- Holds a small limit switch beside a moving carriage, at the height where a cam presses its roller.
- Datum: midway between the switch's two mounting holes.
- Switch: two M2 screws, 9.5 mm apart on a level line, driven from the switch's side. Body 19.8 mm wide. Three solder tags hang from 3 to 9 mm below the datum, within 8.3 mm of the middle, close to the mounting face; wires are soldered on.
- Base: the upright edge of a steel plate, its top 38 mm below the datum, with two M3 threads 42 mm below the datum, 16 mm apart. The switch's mounting face lies 3 mm in front of this edge.
- The height must be adjustable by 1 mm up and down.
- Room: the cabinet's floor lies 50 mm below the datum; the cam passes 14 mm above it.
- Load: about 5 N down on the roller.
- 150 a year.

The switch's mounting face lies only 3 mm in front of the base's edge, so a flat plate between them is enough and no bend can upset the height. It is laser-cut from 3 mm 6061, 30 mm wide and 54.5 mm high. At 3 mm it gives the M2 screws over seven turns of thread; these two holes are drilled and tapped in a jig after cutting.

A window of 21 x 9 mm starts 3 mm below the switch's holes. It keeps metal away from the tags and their solder, and leaves a 4.5 mm strip at each side, ample for 5 N.

At the foot, two upright slots for M3 screws allow 1.25 mm up and down. The plate ends 48.5 mm below the datum, so it still clears the floor at its lowest setting. Its top edge stands 6 mm above the datum, well below the cam. Corners are rounded to 2 mm.

The model, in CadQuery:

```python
"""End switch post, drawn lying flat: y is up from the datum, and z = 0 is the face against the base."""

import cadquery as cq

CLEAR = {3: 3.4, 4: 4.5, 5: 5.5, 6: 6.6}
SETTING = 2.5
WALL = 2
FOOT_H = 20
WINDOW_Z = 86.5
STROKE_SLOT_Y = -22.5
STROKE_SWITCH_AT = (4, -12)
SWITCH_HOLES = (-4.75, 4.75)
BASE_T = 12
SWITCH_PLATE_T = 3
SWITCH_PLATE_NOTCH, SWITCH_PLATE_R = (14, -3), 2
END_POST_W = 30
END_POST_Y = (-48.5, 6)
END_POST_WINDOW = (21, 9, 2)
END_POST_SCREWS = (-8, 8)
END_POST_SCREW_Z = -4
FRAME_Z = FOOT_H + WALL + BASE_T
SWITCH_Z = FOOT_H + WINDOW_Z + STROKE_SLOT_Y + STROKE_SWITCH_AT[1]

post = (
    cq.Workplane("XY", origin=(0, sum(END_POST_Y) / 2, 0))
    .rect(END_POST_W, END_POST_Y[1] - END_POST_Y[0])
    .extrude(SWITCH_PLATE_T)
    .edges("|Z")
    .fillet(SWITCH_PLATE_R)
)

holes = (
    cq.Workplane("XY")
    .pushPoints([(x, 0) for x in SWITCH_HOLES])
    .circle(2 / 2)  # M2
    .extrude(SWITCH_PLATE_T)
)

window_w, window_h, window_r = END_POST_WINDOW
window = (
    cq.Workplane("XY", origin=(0, SWITCH_PLATE_NOTCH[1] - window_h / 2, 0))  # clear of the switch's tags
    .rect(window_w, window_h)
    .extrude(SWITCH_PLATE_T)
    .edges("|Z")
    .fillet(window_r)
)

slots = (
    cq.Workplane("XY")
    .pushPoints([(x, FRAME_Z + END_POST_SCREW_Z - SWITCH_Z) for x in END_POST_SCREWS])  # for setting the height to the cam
    .slot2D(SETTING + CLEAR[3], CLEAR[3], 90)
    .extrude(SWITCH_PLATE_T)
)

result = post.cut(holes).cut(window).cut(slots)
```
